Two of these hang under a robot's steel floor plate and carry the hinge of a side brush, which floats up and down on it. The hinge is an M6 × 90 bolt through a steel sleeve, 10 mm outside and 70 mm long, that is clamped between the pair; its axis lies 16 mm below the plate, and the lock nut takes 7 mm of the bolt. Bristles pass about 40 mm below the axis. A brush and its motor weigh some 12 N, and a jam twists the bracket with 2.7 N m about the vertical. The hinge meets dust and grit, and 2,000 lugs are needed a year.

Loads are small: 2.7 N m over lugs about 74 mm apart is 36 N on each, so stiffness while the bolt is tightened matters more than strength. I cut the lug by laser from 4 mm S235 and weld its straight top edge to the floor plate. That edge is 26 mm long, enough to hold the lug upright.

The hole is 6.2 mm, a close fit on the bolt, and the sleeve's end bears on the steel round it. Below the axis the lug reaches only 10 mm, with corners of 10 mm radius, so it stays well above the bristles. Sleeve, two lugs and nut add up to 70 + 8 + 7 = 85 mm, which leaves 5 mm of the bolt.

CAD program (FreeCAD, mm):

```python
"""Brush lug, drawn flat: the origin lies on the hinge's axis, and +Y points up to the floor plate.

FLOOR_Z (the plate's underside) and the second figure of BRUSH_PIVOT (the axis) are heights above the ground.
"""

import FreeCAD as App
import Part
from FreeCAD import Vector

FLOOR_Z = 104
FLOOR_T = 4
BRUSH_PIVOT = (-156, 88)
BRUSH_EAR_R = 10
SLEEVE_BORE = 6.2

width = 2 * (BRUSH_EAR_R + 3)
height = FLOOR_Z - BRUSH_PIVOT[1] + BRUSH_EAR_R

lug = Part.makeBox(width, height, FLOOR_T, Vector(-width / 2, -BRUSH_EAR_R, 0))
lower_corners = [e for e in lug.Edges if e.BoundBox.ZLength > FLOOR_T / 2 and e.CenterOfMass.y < 0]
lug = lug.makeFillet(BRUSH_EAR_R, lower_corners)
lug = lug.cut(Part.makeCylinder(SLEEVE_BORE / 2, FLOOR_T + 2, Vector(0, 0, -1)))

result = lug
Part.show(result)
```
